Sensors on a spinning aluminium plate should be screened from the motor magnets below it. The plate is 160 mm across and turns at 8,000 deg/s; its underside has four M3 threads on a 104 mm circle, and a steel spindle flange of 84 mm fills its middle. A wiring channel, open downward, reaches out to 73 mm from the axis and has to be closed as well. The fixed housing's rim, 155 mm inside and 160 outside, stands 2 mm below the plate, and the part must not touch it. Forty a year, for dry indoor use.

Screening takes a magnetically soft sheet, and closing the channel takes a flat one, so a single disc does both. It is laser cut from 1 mm DC01 steel and zinc plated against rust. How much field it removes has to be measured.

One millimetre of sheet leaves 1 mm of running gap over the housing's rim. The outside is 156 mm, which covers the channel with 5 mm to spare and reaches just over the rim's inner edge. The 86 mm bore clears the spindle flange by 1 mm all round, and the flange, being steel, continues the screen.

Four 3.4 mm holes take the screws. Their play could put the 0.105 kg disc 0.2 mm off centre, which at full speed pulls with only 0.4 N.

The model, in CadQuery:

```python
"""Magnetic shield."""

import cadquery as cq

SHIELD_D, SHIELD_BORE, SHIELD_T, SHIELD_PCD = 156, 86, 1, 104
CLEAR = {2: 2.4, 3: 3.4, 4: 4.5, 5: 5.5, 6: 6.6}

result = (
    cq.Workplane("XY")
    .circle(SHIELD_D / 2)
    .circle(SHIELD_BORE / 2)
    .extrude(SHIELD_T)
    .faces(">Z")
    .workplane(origin=(0, 0, SHIELD_T))
    .polarArray(SHIELD_PCD / 2, 45, 360, 4)
    .hole(CLEAR[3])
)
```
